The piston of a small air gripper needs a soft stop at each end of its stroke, with the same part used for both: 2,000 a year. One sits on a 5.96 mm rod, on top of the piston, and meets a flat bronze face with a 6.8 mm opening. The other sits on the end cap, on a neck 5.7 mm across and 1.6 mm long under a 6.3 mm button, and meets the piston around a 6.8 mm recess. Air enters the cylinder, at least 16 mm across, from the side at the height of each stop and must not be blocked. Blows stay under 0.01 J, but a hand forcing an open finger can press with 650 N. The air is dry, at 5 to 60 C.

A flat ring does both jobs, and flat rings can be cut from 90 Shore nitrile strip with a steel-rule die, so no mould is needed.

The 5.5 mm hole stretches over the rod and over the cap's button, and grips both without glue. The ring is 1.5 mm thick, to sit under the button with 0.1 mm to spare. An outside of 12 mm leaves a gap of at least 2 mm all round, so air can get in and out while the piston rests on its stop.

Inside the 6.8 mm openings the ring isn't supported, which leaves 77 mm² to carry the load. At 650 N that is 8.4 MPa. This is high for rubber, and a test has to show that the ring recovers from it.

CAD program (build123d, mm):

```python
"""Bumper."""

from build123d import *

BUMPER_D, BUMPER_ID, BUMPER_T = 12, 5.5, 1.5  # one for each end of the stroke: stretched onto the rod, and onto the cap
ON_FLOOR = (Align.CENTER, Align.CENTER, Align.MIN)
outside = BUMPER_D
inside = BUMPER_ID
height = BUMPER_T
edge = 0

with BuildPart() as plain:
    Cylinder(outside / 2, height, align=ON_FLOOR)
    Hole(inside / 2)
    if edge:
        chamfer(plain.edges().filter_by(GeomType.CIRCLE), edge)

result = plain.part
```
